Round the pedestal of an industrial robot rolls a loop of 50 mm cable conduit, and two like pieces must form the fixed wall outside it, each covering 150° from the front toward the rear. Measured from the robot's vertical axis and its mounting face, the wall stands on a foot whose top is at 26 mm, against an upright rim of 258 mm outer radius that ends at 46 mm; inside it carries a 6 mm glide lining, and above it turns a band of 265 mm inner radius whose lower edge is at 350 mm and must be overlapped without touching. The pieces go on under a column disc of 318 mm radius, before the band does, and come off after it for access to the cables; the hall is oily and dusty, and 3,000 are needed a year.

A plain curved wall that carries only the rub of a conduit can be sheet. I use 2 mm steel DC01, laser cut with its holes, rolled to 258 mm inside radius and painted. An arc of 150° is less than a half circle, so the piece slides on from the side and never has to pass over the disc.

The lower edge is at 26.5 mm, half a millimetre above the foot, so the screws set its height and not the foot's cast top. The upper edge is at 358 mm, which overlaps the turning band by 8 mm. With the outside at 260 mm radius, 5 mm of running gap remains.

Three 6.6 mm holes at 36 mm height, in the middle and 62° to either side, take M6 screws into the rim. No fixing is needed higher up, where a screw would reach into the cable's path; the curve keeps the free edge stiff.

The part in CadQuery (millimetres):

```python
"""Drum shell."""

import math
import cadquery as cq

CLEARANCE = {3: 3.4, 4: 4.5, 5: 5.5, 6: 6.6, 8: 9, 10: 11, 12: 13.5, 20: 22}


def polar(radius, angle):
    return radius * math.cos(math.radians(angle)), radius * math.sin(math.radians(angle))


def radial(radius, angle, z):
    return cq.Plane((*polar(radius, angle), z), (0, 0, 1), (*polar(1, angle), 0))


FOOT = 26
SHEET = 2
DRUM_R = 258
DRUM_TOP = 358
DRUM_ARC = 150
DRUM_SCREW_Z = 36
SHROUD_SCREWS = (-62, 0, 62)

DRUM_SHELL = DRUM_R, FOOT + 0.5, DRUM_TOP, DRUM_ARC, [(angle, DRUM_SCREW_Z, CLEARANCE[6]) for angle in SHROUD_SCREWS]


def shroud(radius, low, high, arc, openings, wall=SHEET):
    shell = (
        cq.Workplane("XZ")
        .moveTo(radius, low)
        .rect(wall, high - low, centered=False)
        .revolve(arc, (0, 0, 0), (0, 1, 0))
        .rotate((0, 0, 0), (0, 0, 1), -arc / 2)
    )
    for angle, z, d in openings:
        shell = shell.cut(cq.Workplane(radial(radius - 1, angle, z)).circle(d / 2).extrude(wall + 2))
    return shell


result = shroud(*DRUM_SHELL)
```
